Inside a robot's force sensor, a 0.7 mm gap separates the measuring body from the cup that carries the tool. Sanding dust must not pass it, but whatever fills it must barely resist, or it would falsify the reading. The cup's rim is a ring, 54 mm inside and 70 outside; chamfers of 0.3 mm on its inner edge and 0.5 on its outer one leave a flat from 54.6 to 69. In one place, midway between two screws, a 7.6 mm wide cable notch cuts through the rim, filled flush by a rubber bush. Four screws on a 62 mm circle, a quarter turn apart, are fitted through 6.2 mm passages in this rim and must stay reachable. The gap moves by hundredths of a millimetre at most. One sensor a robot means 500 pieces a year.

Anything firm in the gap would carry force past the gauges, so I take soft closed-cell foam. It is 1 mm thick and squeezed by 30%, enough to stay in touch with both faces. Its adhesive side holds it on the cup.

The ring is 53 mm inside and 69 outside. The screw passages reach from 27.9 to 34.1 mm off the axis, so round holes would leave a thread of foam only 0.4 mm wide at the outer edge, which would tear in cutting. I open them outward as 6.2 mm notches instead. Inside each notch a continuous strip 1.4 mm wide remains, 0.6 of it on the rim's flat, and that keeps the dust out. A steel-rule die cuts the whole outline from sheet.

The model, in build123d:

```python
"""Sensor seal."""

from build123d import *

CORNERS = (45, 135, 225, 315)
SENSOR = 70
RIM_CIRCLE = 62
CUP_WAY = 6.2
SENSOR_SEAL = (53, 69, 1)  # closed-cell foam in the measuring gap, squeezed by 30%
UP = (Align.CENTER, Align.CENTER, Align.MIN)


def make_washer(bore, outside, thick):
    with BuildPart() as part:
        Cylinder(outside / 2, thick, align=UP)
        Hole(bore / 2)
    return part.part


with BuildPart() as part:
    add(make_washer(*SENSOR_SEAL))
    with BuildSketch(), PolarLocations(SENSOR / 2, 4, CORNERS[0]):
        SlotCenterToCenter(SENSOR - RIM_CIRCLE, CUP_WAY)
    extrude(amount=SENSOR_SEAL[2], mode=Mode.SUBTRACT)

result = part.part
```
